Closes the gear case in the swinging wheel arm of a cleaning robot, two per robot, 120,000 a year. The datum is the motor's axis at the motor's seat, x toward the wheel, z outward. The case's open rim lies at z = 12, its room 12.6 mm in radius round the motor's axis and 16.5 mm round the wheel's at x = 48.6. Steel pins of 2 mm at x = 13.5 and 30 end at z = 12.95. The wheel gear's end has a 5.6 mm bore, open at z = 11.7. Three 2.2 mm screws enter the case at (24, ±17.7) and (68.2, 0). The arm also swings about the motor's axis, in a 7.3 mm saddle between z = 15.3 and 17.3, with up to 62 N across it in a hard set-down. A stop 2.3 mm wide at its tip presses on the arm's rim above the wheel, with 100 N when the robot is set down hard.

The cover carries shaft ends, a pivot and a stop, so it needs stiffness and wear resistance more than looks. Glass-filled PA6 gives both, and moulding puts every seat in one piece.

The plate is 2 mm thick and follows the case's outline. If it alone met the stop, the pressure would be 100 / (2.3 × 2) = 22 MPa, which the material bears easily. Small bosses hold the two gear pins over 1.3 mm. A 5.4 mm journal reaches 3.7 mm into the wheel gear's bore and steadies its free end.

Outside, a 7 mm trunnion runs in the saddle over 1.7 mm, so the worst pressure there is 62 / (7 × 1.7) = 5 MPa. An 11 mm shoulder round its foot stops 0.2 mm short of the wall and limits side play. Journal and trunnion are cored, which keeps thick plastic from sinking. A curved lip, 1.5 mm deep, finds the case's room before the screws go in, and the screw heads sit in 1 mm recesses.

CAD program (build123d, mm):

```python
"""Arm cover."""

import math
from build123d import *

def polar(r, angle, about=(0, 0)):
    return (about[0] + r * math.cos(math.radians(angle)), about[1] + r * math.sin(math.radians(angle)))


def both(*spots):
    """Each spot on the left, then its twin on the right."""
    return [(x, side * y) for x, y in spots for side in (1, -1)]


WALL = 2
DRAFT = 0.6
SMALL_BOSS = 4.8
SMALL_CLEAR = 2.5
PINION = (0.5, 12, 0.3)
WHEEL_TRAIN = [(PINION, (0.5, 42, -0.3)), (PINION, (0.5, 54, -0.3)), ((0.6, 12, 0.3), (0.6, 50, -0.3))]
WHEEL_AXES = [sum(a[0] * (a[1] + b[1]) / 2 for a, b in WHEEL_TRAIN[:k]) for k in range(4)]
OUTER_PLANE = (7.2, 11.5)
CASE_H, CASE_WALL = 12, 1.8
GEAR_PIN, GEAR_PIN_Z = (2, 12), 0.95
ARM_Y = 110
ARM_ROOM = (12.5, 16.4)
ARM_EARS = [*both((24, 17.7)), (WHEEL_AXES[3] + 19.6, 0)]
TRUNNION_D = 7
WELL_Y = (89, 125)


def rect(x0, x1, y0, y1, r=0):
    with BuildSketch() as sketch:
        with Locations(((x0 + x1) / 2, (y0 + y1) / 2)):
            RectangleRounded(abs(x1 - x0), abs(y1 - y0), r) if r else Rectangle(abs(x1 - x0), abs(y1 - y0))
    return sketch.sketch


def discs(d, *spots):
    with BuildSketch() as sketch:
        with Locations(*(spots or [(0, 0)])):
            Circle(d / 2)
    return sketch.sketch


def belt_shape(a, ra, b, rb):
    """Two circles and the tangents that join them."""
    way, spread = math.degrees(math.atan2(b[1] - a[1], b[0] - a[0])), math.degrees(math.acos((ra - rb) / math.dist(a, b)))
    with BuildSketch() as sketch:
        with BuildLine():
            ThreePointArc(polar(ra, way + spread, a), polar(ra, way + 180, a), polar(ra, way - spread, a))
            Line(polar(ra, way - spread, a), polar(rb, way - spread, b))
            ThreePointArc(polar(rb, way - spread, b), polar(rb, way, b), polar(rb, way + spread, b))
            Line(polar(rb, way + spread, b), polar(ra, way + spread, a))
        make_face()
    return sketch.sketch


def drafted(sketch, start, end, draft=DRAFT, on=Plane.XY):
    """The sketch drawn from start to end along the plane's normal, narrowing by the draft on its way."""
    solids = []
    for face in sketch.faces():
        face, way = face if face.normal_at().Z > 0 else -face, Vector(0, 0, abs(end - start))
        solid = Solid.extrude_taper(face, way, draft) if draft else Solid.extrude(face, way)
        solids.append(on.offset(start).location * (solid if end > start else solid.mirror(Plane.XY)))
    return solids


def pad(sketch, start, end, draft=DRAFT, on=Plane.XY):
    add(drafted(sketch, start, end, draft, on))


def pocket(sketch, start, end, draft=DRAFT, on=Plane.XY):
    add(drafted(sketch, start, end, draft, on), mode=Mode.SUBTRACT)


def holes(d, spots, start, end, on=Plane.XY):
    pocket(discs(d, *spots), start, end, 0, on)


def gear_cover(axes, room, ears):
    (small, large), end = room, (axes[3], 0)
    pins = [(x, 0) for x in axes[1:3]]
    pad(belt_shape((0, 0), small + CASE_WALL - 0.1, end, large + CASE_WALL - 0.1) + discs(SMALL_BOSS + 0.2, *ears), CASE_H, CASE_H + WALL, 0)
    pad(discs(4.4, *pins), CASE_H, OUTER_PLANE[1] + 0.15, 0)
    pad((discs(2 * small) - discs(2 * small - 2.6)) & rect(-20, -3, -20, 20), CASE_H, CASE_H - 1.5, 0)  # locating lip
    holes(GEAR_PIN[0] + 0.04, pins, OUTER_PLANE[1], GEAR_PIN_Z + GEAR_PIN[1] + 0.1)
    holes(SMALL_CLEAR, ears, CASE_H, CASE_H + WALL)


top = CASE_H + WALL
with BuildPart() as cover:
    gear_cover(WHEEL_AXES, ARM_ROOM, ARM_EARS)
    pocket(discs(5.4, *ARM_EARS), top, CASE_H + 1, 0)
    pad(discs(5.4, (WHEEL_AXES[3], 0)), CASE_H, CASE_H - 4)  # the wheel gear's outer journal
    pocket(discs(2.6, (WHEEL_AXES[3], 0)), top, CASE_H - 2.5)
    pad(discs(11), top, WELL_Y[1] - ARM_Y + 0.1, 0)
    pad(discs(TRUNNION_D), top, top + 3, 0)
    pocket(discs(3.6), top + 3, top - 0.4)

result = cover.part
```
